- Job: one of two long members under the floor plate of a three-wheeled floor-cleaning robot. They tie the rear axle to the steered front wheel and the bumper.
- Datum: floor under the middle of the rear axle; x sideways, y forward, z up.
- Floor plate: underside at z 294, welded along the member.
- Cross members butt on the inner face, x 290, at y 0 and y 530. The axle hanger sits on the outer face, x 330, at y 0.
- The bumper's shelf and a broom bracket are welded under it at z 234. The shelf starts at y 770 and needs 70 mm of overlap.
- Room: a tank leg stands behind y -174. In front, the nose's wall curves at radius 178 about x 214, y 718.
- Load: half of 5,600 N, spread between supports at y 0 and y 680, plus 650 N endways.
- Wet floor, detergent. 400 a year.

The faces are set at x 290 and 330, z 234 and 294, so the section is 60 high and 40 wide. What remains is wall and length.

Half the weight is 2,800 N. Spread over 680 mm it gives 2,800 x 0.68 / 8 = 238 N m. A 60 x 40 x 3 box in S235 has a section modulus of about 8,600 mm³, so the stress is about 28 MPa and the sag about 0.2 mm. The closed section also resists twist when one wheel drops into a joint.

It is stock box section, sawn square at both ends, with no holes: everything is welded to its flat faces. The length is 995 mm, from y -150 to y 845. That leaves 24 mm to the tank leg and 75 mm of overlap on the bumper's shelf. The front outer corner lies 172 mm from the centre of the nose's curve, 6 inside the wall. Powder coating follows after welding.

The part in FreeCAD (millimetres):

```python
"""Rail, drawn along x about its own middle. On the robot it lies along y, with its middle at x 310, y 347.5, z 264."""

import FreeCAD as App
import Part
from FreeCAD import Vector

TUBE_W = 40
TUBE_H = 60
TUBE_T = 3
TUBE_R = 5
RAIL_Y = (-150, 845)


def oblong(w, h, r):
    """A bar along x, w wide in y and h high in z, with its long edges rounded."""
    bar = Part.makeBox(length, w, h, Vector(-length / 2, -w / 2, -h / 2))
    return bar.makeFillet(r, [e for e in bar.Edges if e.BoundBox.XLength > length / 2])


length = RAIL_Y[1] - RAIL_Y[0]

tube = oblong(TUBE_W, TUBE_H, TUBE_R)
tube = tube.cut(oblong(TUBE_W - 2 * TUBE_T, TUBE_H - 2 * TUBE_T, TUBE_R - TUBE_T))

result = tube
Part.show(result)
```
